Please design the piece that locks a motor's rear ball bearing endways. An encoder disc runs 0.2 mm from its sensor just behind, so the bearing mustn't shift under 98 N of thrust in either direction.

The bearing is 10 × 26 × 8; its outer ring is solid from 22.75 to 26 mm diameter. It sits in an aluminium boss against a rear shoulder, and its front face is the datum. The boss face lies 0.15 mm behind that datum. Three M2.5 screws come through the boss from the rear, at 17.5 mm radius and at 50, 170 and 290°. They reach 3.2 mm ahead of the datum and take 0.6 N m each. There are no nuts, and no access from the front once the motor is closed.

Potting resin begins 4 mm ahead of the datum, and the well around the boss is 51 mm wide. At 90° a power socket, 13 mm wide, stands out of the resin to 1.3 mm ahead of the datum; its near side is 16.3 mm from the axis. It's dry in there, about 80 °C. Yearly need: 20,000.

With no nuts and no access from the front, the piece has to carry the threads itself. I blank it from 2.5 mm S355, then drill, tap and zinc-plate it. That thickness gives the M2.5 screws one diameter of thread and leaves 1.5 mm to the resin.

It is a ring of 31 mm outside and 23 mm bore, so it bears on the bearing's outer ring from 23 to 26 mm and stays clear of the seal. Three lugs, 7 mm across, hold the screws, with 2.25 mm of steel round each thread. R2 fillets blend them into the ring at five of the six corners. The sixth, at 180°, is still drawn sharp: it lies within 0.01 mm of y = 0, where the program's filter skips it. It must get its R2 too before the blanking die is made, so the filter should skip only the circle's start point at 0°. At 90°, between two lugs, the ring clears the power socket by 16.3 − 15.5 = 0.8 mm.

The bearing stands 0.15 mm proud, so the ring touches it first. As the screws tighten, the lugs bend until they land on the boss, which stops the ring from dishing further. At 0.6 N m a screw pulls about 0.6 / (0.2 × 0.0025) = 1,200 N. Even a small share of three screws holds far more than 98 N.

The model, in FreeCAD:

```python
"""Bearing retainer. z points to the rear; the face that meets the bearing, at the datum, is z = 2.5."""

import math
import FreeCAD as App
import Part
from FreeCAD import Vector

M25 = 2.5
RETAINER_T, RETAINER_D, RETAINER_BORE, LUG_D = 2.5, 31, 23, 7
RETAINER_R, RETAINER_ANGLES = 17.5, (50, 170, 290)
FILLET_R = 2


def polar(radius, angle):
    return Vector(radius * math.cos(math.radians(angle)), radius * math.sin(math.radians(angle)), 0)


def offset_angle(r1, r2):
    """Angle from a lug's centre line to a point r1 from the origin and r2 from the lug's centre."""
    return math.degrees(math.acos((r1**2 + RETAINER_R**2 - r2**2) / (2 * r1 * RETAINER_R)))


def corner(angle, side):
    """Points on the disc, mid-fillet and on the lug; all the same point at a sharp corner."""
    disc_r, lug_r = RETAINER_D / 2, LUG_D / 2
    sharp = polar(disc_r, angle + side * offset_angle(disc_r, lug_r))
    # The corner that lies on the X axis stays sharp
    if abs(sharp.y) <= 0.01:
        return sharp, sharp, sharp
    a = angle + side * offset_angle(disc_r + FILLET_R, lug_r + FILLET_R)
    centre = polar(disc_r + FILLET_R, a)
    lug = polar(RETAINER_R, angle)
    on_disc = polar(disc_r, a)
    on_lug = lug + (centre - lug) * (lug_r / (lug_r + FILLET_R))
    direction = (on_disc - centre) + (on_lug - centre)
    direction.normalize()
    return on_disc, centre + direction * FILLET_R, on_lug


RETAINER_SCREWS = [polar(RETAINER_R, a) for a in RETAINER_ANGLES]

edges = []
for a in RETAINER_ANGLES:
    disc1, mid1, lug1 = corner(a, -1)
    disc2, mid2, lug2 = corner(a, 1)
    next_disc = corner(a + 120, -1)[0]
    if disc1.distanceToPoint(lug1) > 0.01:
        edges.append(Part.Arc(disc1, mid1, lug1).toShape())
    edges.append(Part.Arc(lug1, polar(RETAINER_R + LUG_D / 2, a), lug2).toShape())
    if disc2.distanceToPoint(lug2) > 0.01:
        edges.append(Part.Arc(lug2, mid2, disc2).toShape())
    edges.append(Part.Arc(disc2, polar(RETAINER_D / 2, a + 60), next_disc).toShape())

outline = Part.Face(Part.Wire(edges))
retainer = outline.extrude(Vector(0, 0, RETAINER_T))

holes = [Part.makeCylinder(RETAINER_BORE / 2, RETAINER_T + 2, Vector(0, 0, -1))]
for p in RETAINER_SCREWS:
    holes.append(Part.makeCylinder(M25 / 2, RETAINER_T + 2, p - Vector(0, 0, 1)))
for hole in holes:
    retainer = retainer.cut(hole)

result = retainer
Part.show(result)
```
